Rear half of a toy robot's left upper arm, from shoulder ball to wrist. The datum is the ball's centre.

- Joint with the front half: an upright plane that runs outward and backward, 34.5 degrees from the shoulder's axis. A 4.4 mm spigot with a 2.3 x 8 mm screw stands 3 mm outward along it and 6.5 mm up.
- Shoulder journal: comes from the inner side along the shoulder's axis, with a key 4.8 x 12.4 x 2.7 mm, upright. An 8 mm washer-head screw holds it from inside the arm.
- Ribs of the body end 15.3 mm inward; the guard leaves a radius of 17.8 mm above the axis.
- Forearm: its axis is vertical, 16 mm outward and 11 mm back. Its collar starts 19.4 mm down, 20 mm inside and 1.9 mm thick, and needs a flange below.
- A 90 N pull along the forearm. Two wires pass through.
- 200,000 a year.

The pull acts 16 + 15 = 31 mm outside the journal's seat, so that seat takes 90 × 31 = 2.8 N m. It shouldn't be split between two shells. With the joint turned 34.5 degrees, the whole flat at the ball's inner pole falls in this half.

The flat is 15 mm from the centre, 0.3 mm clear of the ribs. Here the wall is 2.9 mm thick, against 1.5 mm elsewhere, and thickens gradually toward it. A window of 4.95 by 12.55 mm takes the key, and the screw's washer spans its width.

Ball, elbow and wrist flow into one another: 34 mm for the ball, 26 mm for the tube. The wrist is a 20 mm neck with a 23 mm flange, which the forearm's collar grips. All of it is hollow for the wires.

It is moulded in ABS without side cores, because core and cavity meet in the window. The notch inside the elbow is the weakest place, and has to be proved by a pull test.

The part in build123d (millimetres):

```python
"""Upper arm back left. The origin is the ball's centre; the joint with the front half lies in XY, with Y up and -X outward along it, and Z points into this half."""

import math
from functools import cache
from itertools import accumulate
from build123d import *

def cos(angle):
    return math.cos(math.radians(angle))


def tan(angle):
    return math.tan(math.radians(angle))


WALL = 1.5
TOP = 56  # tools and ribs run out to this height, past every shell
PILOT, PILOT_DEPTH, CLEAR = 1.8, 17, 2.6
BOSS, SPIGOT, SPIGOT_LONG, LEAD_IN = 4.8, 4.4, 1.2, 0.4
WELL, WELL_BORE, WELL_FLOOR = 7.6, 5, 3.2
BALL_D = 34
TUBE_D = 26
ELBOW_OUT, ELBOW_BACK = 16, 11
ELBOW_R, ELBOW_TURN = math.hypot(ELBOW_OUT, ELBOW_BACK), math.degrees(math.atan2(ELBOW_BACK, ELBOW_OUT))
BALL_FLAT, BALL_SCREW, KEY_LONG, KEY_WIDE, KEY_DEEP = 15, (3, 6.5), 12.4, 4.8, 2.9
WRIST_D, WRIST_LONG, WRIST_FLANGE = 20, 2.2, 23


def outline(runs, z=0.0, grow=0.0):
    """A closed outline: a point is a corner, a list of points a smooth curve."""
    runs = [run if isinstance(run, list) else [run] for run in runs]
    points = [Vector(*p) for run in runs for p in run]
    way = math.copysign(1, sum(a.cross(b).Z for a, b in zip(points, points[1:] + points[:1])))
    moved = []
    for before, p, after in zip(points[-1:] + points[:-1], points, points[1:] + points[:1]):
        a, b = ((q - r).normalized().cross(Vector(0, 0, way)) for q, r in ((p, before), (after, p)))
        moved.append(p + (a + b) * (grow / (1 + a.dot(b))) + Vector(0, 0, z))
    edges, k = [], 0
    for run in runs:
        if len(run) > 1:
            edges.append(Edge.make_spline(moved[k:k + len(run)], parameters=list(accumulate([0, *((b - a).length for a, b in zip(points[k:], points[k + 1:k + len(run)]))]))))
        k += len(run)
        edges.append(Edge.make_line(moved[k - 1], moved[k % len(moved)]))
    return Wire(edges)


def peg(d, z0, z1, draft=0.5):
    """A round peg, or the pin that cores a hole: d across at z0, narrowing toward z1 by the draft."""
    at, long = Plane((0, 0, z0), x_dir=(1, 0, 0), z_dir=(0, 0, z1 - z0)), abs(z1 - z0)
    return Solid.make_cone(d / 2, d / 2 - long * tan(draft), long, at) if draft else Solid.make_cylinder(d / 2, long, at)


def block(wide, long, z0, z1, r=0.0, draft=0.5):
    """A block with corners of radius r: wide by long at z0, narrowing toward z1 by the draft."""
    with BuildPart() as part:
        for z, less in ((z0, 0), (z1, abs(z1 - z0) * tan(draft))):
            with BuildSketch(Plane.XY.offset(z)):
                RectangleRounded(wide - 2 * less, long - 2 * less, r - less) if r else Rectangle(wide - 2 * less, long - 2 * less)
        loft(ruled=True)
    return part.part


def sideways(runs, wide=140):
    """An outline of (Y, Z) drawn right across along X."""
    return Solid.extrude(Face(Plane.YZ.offset(-wide / 2) * outline(runs)), (wide, 0, 0))


def turned(runs, axis=Axis.Y):
    """Half a body of revolution, standing on the parting plane."""
    way = 1 if axis == Axis.X else -1
    return Solid.revolve(Face(outline(runs)), 180, Axis((0, 0, 0), axis.direction * way))


@cache
def boss(z0=0.0):
    """A screw boss that ends at z0 and grows out of whatever wall it meets."""
    return peg(BOSS, z0, TOP, -0.5) - peg(PILOT, z0, z0 + PILOT_DEPTH)


@cache
def spigot(z0=0.0):
    """The end of a boss that crosses the parting and locates the other half."""
    end = z0 - SPIGOT_LONG
    return peg(SPIGOT, 0, end + LEAD_IN) + peg(SPIGOT - 0.02, end + LEAD_IN, end, 45) - peg(PILOT, 0, end, 0)


@cache
def well(z0=0.0):
    """The tube round a screw's recess, with the socket for the spigot and the screw's hole."""
    return peg(WELL, z0, TOP, -0.5) - peg(SPIGOT + 0.3, z0, z0 + SPIGOT_LONG) - peg(CLEAR, z0, z0 + WELL_FLOOR + 0.3, 0)


def recess(z0=0.0):
    return peg(WELL_BORE, z0 + WELL_FLOOR, TOP, -0.5)


def shell(skin, room, spigots=(), side=1):
    """A half shell: its outside less its inside, with the spigots that reach into the other half."""
    with BuildPart() as part:
        add(skin)
        add(room, mode=Mode.SUBTRACT)
        if spigots:
            add(list(spigots))
        if side < 0:
            mirror(about=Plane.YZ, mode=Mode.REPLACE)
    return part.part


def spigots(places):
    return [Pos(x, y) * spigot() for x, y in places]


JOURNAL = Rot(0, ELBOW_TURN - 90, 0)  # Z along the shoulder's axis, inward, as the back half has it


def ball_and_elbow(inset):
    r, tube, wrist = BALL_D / 2 - inset, TUBE_D / 2 - inset, WRIST_D / 2 - 0.03 - inset
    with BuildPart() as part:
        add(Rot(0, 0, -40) * Solid.revolve(Face(Wire([Edge.make_three_point_arc((-r, 0), (0, r), (r, 0)), Edge.make_line((r, 0), (-r, 0))])), 180, Axis.X))
        end = Plane.XZ.offset(ELBOW_R - inset) * Wire([Edge.make_three_point_arc((ELBOW_R - tube, 0), (ELBOW_R, tube), (ELBOW_R + tube, 0)), Edge.make_line((ELBOW_R + tube, 0), (ELBOW_R - tube, 0))])
        add(Solid.revolve(Face(Pos(0, -inset) * end), 88, Axis((0, -ELBOW_R, 0), (0, 0, 1))))
        foot = -WRIST_LONG - 1.8
        if inset:
            add(Pos(ELBOW_R, -ELBOW_R) * turned([(0, foot - 0.8), (wrist, foot - 0.3), (wrist, 2), (0, 2.5)]))
            add(Pos(ELBOW_R, -ELBOW_R) * turned([(wrist + 0.01, -1), (20, -1), (20, WALL), (wrist + 0.01, WALL - 0.2)]), mode=Mode.SUBTRACT)
        else:
            add(Pos(ELBOW_R, -ELBOW_R) * turned([(0, foot - 0.4), (WRIST_FLANGE / 2, foot + 0.2), (WRIST_FLANGE / 2, -WRIST_LONG - 0.1), (wrist, -WRIST_LONG), (wrist, -0.1), (tube, 0), (0, 0)]))
    return part.part


def key_window():
    """Takes the journal's key, in the flat at the ball's inner pole."""
    return JOURNAL * block(KEY_WIDE + 0.15, KEY_LONG + 0.15, BALL_FLAT - KEY_DEEP - 0.3, BALL_FLAT + 0.3, draft=0)


def wrist_key(grow, long):
    """A lug on the wrist, and the notch for it that keeps the forearm from turning."""
    r = WRIST_D / 2
    return Rot(0, 0, 90) * sideways([(-2.9 - grow, r - 0.9), (2.9 + grow, r - 0.9), (1.1 + grow, r + 1.3 + grow), (-1.1 - grow, r + 1.3 + grow)], long)


@cache
def upper_arm_skin(back):
    with BuildPart() as part:
        add(ball_and_elbow(0))
        if back:
            add([JOURNAL * peg(BALL_D, BALL_FLAT, BALL_D, 0), key_window(), Pos(*BALL_SCREW) * recess()], mode=Mode.SUBTRACT)
        else:
            add(Pos(ELBOW_R, -ELBOW_R - WRIST_LONG / 2) * Rot(0, -ELBOW_TURN, 0) * wrist_key(0, WRIST_LONG + 0.6))
    return part.part


@cache
def upper_arm_room(back):
    with BuildPart() as part:
        add(ball_and_elbow(WALL))
        add(Pos(*BALL_SCREW) * (well() if back else boss()), mode=Mode.SUBTRACT)
        if back:
            add(JOURNAL * peg(BALL_D, BALL_FLAT - KEY_DEEP, BALL_D, 0), mode=Mode.SUBTRACT)
            thinning = Pos(0, 0, -2.2) * Solid.make_sphere(BALL_D / 2 - WALL + 0.7)
            add(JOURNAL * (peg(BALL_D, 2.5, BALL_FLAT - KEY_DEEP + 0.5, 0) - thinning), mode=Mode.SUBTRACT)  # the wall thickens toward the flat
            middle = -(BALL_FLAT - KEY_DEEP / 2) * cos(ELBOW_TURN)  # the core forms the window's upper half
            add(key_window() & Pos(middle + 5.5, 0) * block(12, 18, 0, 16, draft=3))
    return part.part


back = True
side = -1

result = shell(upper_arm_skin(back), upper_arm_room(back), [] if back else spigots([BALL_SCREW]), side)
```
